800 a year of a small coupling between an air cylinder's rod and the shelf that it pushes and pulls in a plate robot.
- The rod is 4 mm stainless steel and ends in an M3 thread, 6 mm long, in front of its shoulder.
- The shelf is stainless steel and has a T-slot. Measured from the rod's shoulder, the wide part runs from 2.8 to 6.2 mm and is 12.4 mm across; the narrow part, from 0 to 2.8 mm, is 5.8 mm across. The slot is open at top and bottom, 12 mm high, with the rod 4.75 mm below its top.
- The shelf must be free to shift sideways and vertically, so that the rod takes no side load.
- Pull: up to 43 N. Stroke 4 mm.

The T-slot wants a headed button: a head that pulls, and a neck that passes the narrow part. The head is 8 mm in diameter and 3 mm long, the neck 5 mm and also 3 mm long.

That leaves 0.4 mm of play along the rod and 0.4 mm a side at the neck, so the shelf finds its own line. The head reaches to 0.75 mm below the top of the slot.

With 43 N of pull, the head bears on two segments beside the 5.8 mm gap, together about 8.3 mm². That is 5 MPa, which is mild. Phosphor bronze suits it, because stainless on stainless tends to gall.

The M3 thread runs right through. The collar screws up to the rod's shoulder, where thread locker holds it, and 1 mm of wall remains round the thread in the neck. It is turned and tapped in one chucking, then tumbled.

CAD program (FreeCAD, mm):

```python
"""Rod collar. z = 0 is the head's free end; the neck meets the rod's shoulder at z = 6."""

import FreeCAD as App
import Part
from FreeCAD import Vector

COLLAR_NECK = 5
COLLAR_HEAD = 8
COLLAR_L = 6

head = Part.makeCylinder(COLLAR_HEAD / 2, COLLAR_L / 2)
neck = Part.makeCylinder(COLLAR_NECK / 2, COLLAR_L)
bore = Part.makeCylinder(3 / 2, COLLAR_L)

result = head.fuse(neck).removeSplitter().cut(bore)
Part.show(result)
```
